The outer side of a belt guard on a flail head needs a cover that a dealer can take off to inspect the belt. The guard's wall is an oval band of 82 mm outside radius about two centres 243 mm apart; a bar 24 mm wide runs along its middle, with M10 threads at both centres and an M8 thread 160 mm from the first, and the nearest moving part between the pulleys lies 22 mm behind the cover. The belt gives off heat, crop and branches scrape along the outside, fingers must be kept out, and 300 are made a year.

The cover has to be stiff enough to be scraped and still come off quickly. Flat 3 mm S235, laser-cut and powder coated, needs no folds because the bar backs it along the middle.

Its outline is the band's oval with 1 mm more all round, 83 mm radius, so it covers the band's edge even when the holes' play is used up. Three holes match the bar: 11 mm at the two centres and 9 mm at 160. Three screws free it.

Six slanted slots between the pulleys, joined in pairs as three Vs, let heat out. They are 7 mm wide, too narrow for a finger to reach the moving parts 22 mm behind. They start on the centre line, where the bar covers the first 12 mm, and stay open out to about 27 mm.

CAD program (OpenSCAD, mm):

```openscad
// Guard face.

$fn = 256;

SIDES = [-1, 1];  // the two sides of the centre line
CRANK_Z = 385;
ROTOR = [982, 236];
GUARD_R = 82;
GUARD_FACE_T = 3;
GUARD_BOLT = 160;
CLEAR = [[4, 4.5], [5, 5.5], [6, 6.6], [8, 9], [10, 11], [12, 12.5], [16, 16.5]];

CROSS = [790, CRANK_Z];
GUARD_L = norm(CROSS - ROTOR);

eps = 0.01;

module holes(points, d) {
    for (p = points)
        translate(p) circle(d = d);
}

module slot(a, b, width) {
    hull() holes([a, b], width);
}

GUARD_TAPS = [[0, 10], [GUARD_BOLT, 8], [GUARD_L, 10]];

difference() {
    linear_extrude(GUARD_FACE_T, center = true)
        slot([0, 0], [GUARD_L, 0], 2 * GUARD_R + 2);

    linear_extrude(GUARD_FACE_T + 2 * eps, center = true) {
        for (tap = GUARD_TAPS)
            holes([[tap[0], 0]], lookup(tap[1], CLEAR));
        for (x = [78, 105, 132], s = SIDES)
            slot([x + 8, 0], [x - 4, s * 24], 7);
    }
}
```
